The forearm of a welding robot turns about its own length. This part carries it, from the roll reducer to the front of the elbow housing, and lets two leads pass along the axis.

Distances run forwards from the reducer's output face:
- Reducer, at 0: 66 mm hub as a pilot, which stands 4 mm out of the reducer's case, 28 mm bore, eight M6 threads on a 48 mm circle.
- A fixed guide tube for the leads, 26.1 mm outside, runs through the reducer's bore and ends at 10 mm.
- A fixed sleeve of 81 mm bore surrounds the part as far as 112 mm.
- Ball bearing 100 × 125 × 13 from 131 mm; its outer ring floats.
- Lip seal for a 120 mm shaft, 158 to 166 mm.
- Forearm, at 170 mm: 62 mm spigot, 3 mm long, eight M8 bolts on a 102 mm circle, in pairs 30° apart about each diagonal.

Peak torque is 178 N m. In bending, the reducer's bearing, 17 mm behind its face, pushes back with up to 6.1 kN. Make 300 a year.

All the interfaces are round and share one axis, so this is a lathe part. I turn it from 7075-T6 bar: light, and strong enough for the forearm's M8 threads, which are 16 mm deep. The bearing seat and the reducer's pilot are cut in one chucking, so that they run true to each other.

The rear is 78 mm across, 1.5 mm clear of the sleeve, and bored 62 mm, which leaves an 8 mm wall. At the end of this stretch the bending gives 6.1 kN × 129 mm / 28 cm³ = 28 MPa. The same bore receives the forearm's spigot.

A 10 mm web at the rear takes the eight M6 screws, put in from the front, with a 28 mm hole that clears the leads' guide tube by 0.95 mm all round. A cone widens the tube to the 100 mm bearing seat. A 106 mm collar stops the ring, and the 120 mm flange ahead of it is also the seal's running surface. Bare aluminium is far softer than the 30 HRC or so that a seal's lip needs even at low speed, and the lip would wear a groove in it. So I turn this rim to 119.9 mm and have it hard-anodised 0.05 mm thick, with the fits and threads masked; at 350 HV or more, the coat is as hard as steel of 35 HRC. Half of it grows outwards, which brings the rim to 119.95 mm, within the 0.22 mm that h11 allows below 120 mm. It is then polished to Ra 0.2 to 0.8 µm. The 0.5 mm chamfer on its front edge still leaves 119 mm, too wide to enter the lip, so the seal goes on over a thin tapered sleeve, which is drawn off forwards before the forearm is bolted on.

CAD program (CadQuery, mm):

```python
"""Roll tube, with z forwards along its axis. The reducer's output face, from which the brief counts, is at z = 36."""

import cadquery as cq

LEAD_IN = 0.5
PITCH = {8: 1.25}
CLEAR = {6: 6.6}
SLIP = 0.04
PRESS = 0.02

# Strain wave reducer
HUB_D, OUTPUT_CIRCLE, FLANGE_TO, BORE = 66, 48, 46, 28

PILOT_LENGTH = 3
BEARINGS = {"6820": (100, 125, 13)}
ROLL_SEAT = -10
ROLL_OUTPUT = ROLL_SEAT + FLANGE_TO
NOSE_BEARING = 167
SEAL_RIM = 119.9  # as turned; hard-anodised 0.05 thick it grows to 119.95, and is then polished for the seal's lip
NECK_FACE, NECK_CIRCLE, NECK_PILOT, ROLL_TUBE_WEB = 206, 102, 62, 10

bore_r = BORE / 2
hub_r = (HUB_D + SLIP) / 2
bearing_r = 50 + PRESS / 2
bearing_end = NOSE_BEARING + BEARINGS["6820"][2]
rim_r = SEAL_RIM / 2
neck_r = (NECK_PILOT + SLIP) / 2
pilot_end = ROLL_OUTPUT - PILOT_LENGTH
web_top = ROLL_OUTPUT + ROLL_TUBE_WEB

# A turned profile of (radius, level) with its square outside corners chamfered, but for the bore's edge inside the tube
ROLL_TUBE = [
    (bore_r, ROLL_OUTPUT + LEAD_IN), (bore_r + LEAD_IN, ROLL_OUTPUT),
    (hub_r, ROLL_OUTPUT),
    (hub_r, pilot_end + LEAD_IN), (hub_r + LEAD_IN, pilot_end),
    (39 - LEAD_IN, pilot_end), (39, pilot_end + LEAD_IN),
    (39, 148),
    (bearing_r, 160),
    (bearing_r, bearing_end),
    (53 - LEAD_IN, bearing_end), (53, bearing_end + LEAD_IN),
    (53, 182),
    (rim_r - LEAD_IN, 182), (rim_r, 182 + LEAD_IN),
    (rim_r, NECK_FACE - LEAD_IN), (rim_r - LEAD_IN, NECK_FACE),
    (neck_r + LEAD_IN, NECK_FACE), (neck_r, NECK_FACE - LEAD_IN),
    (neck_r, web_top),
    (bore_r, web_top),
]

tube = cq.Workplane("XZ").polyline(ROLL_TUBE).close().revolve(360, (0, 0, 0), (0, 1, 0))

# Blind tapped holes in the neck face, each with its core hole running on below the thread
thread_d, thread_depth = 8, 16
core_d = thread_d - PITCH[thread_d]
core_depth = thread_depth + 2.5 * PITCH[thread_d]
neck_face = cq.Workplane("XY", origin=(0, 0, NECK_FACE))
for start in (30, 60):
    tube = (
        tube.copyWorkplane(neck_face)
        .polarArray(NECK_CIRCLE / 2, start, 360, 4)
        .circle(thread_d / 2)
        .cutBlind(-thread_depth)
        .copyWorkplane(neck_face)
        .polarArray(NECK_CIRCLE / 2, start, 360, 4)
        .circle(core_d / 2)
        .cutBlind(-core_depth)
    )

# Clearance holes through the web for the reducer's output screws
result = (
    tube.copyWorkplane(cq.Workplane("XY", origin=(0, 0, ROLL_OUTPUT)))
    .polarArray(OUTPUT_CIRCLE / 2, 0, 360, 8)
    .circle(CLEAR[6] / 2)
    .cutBlind(ROLL_TUBE_WEB)
)
```
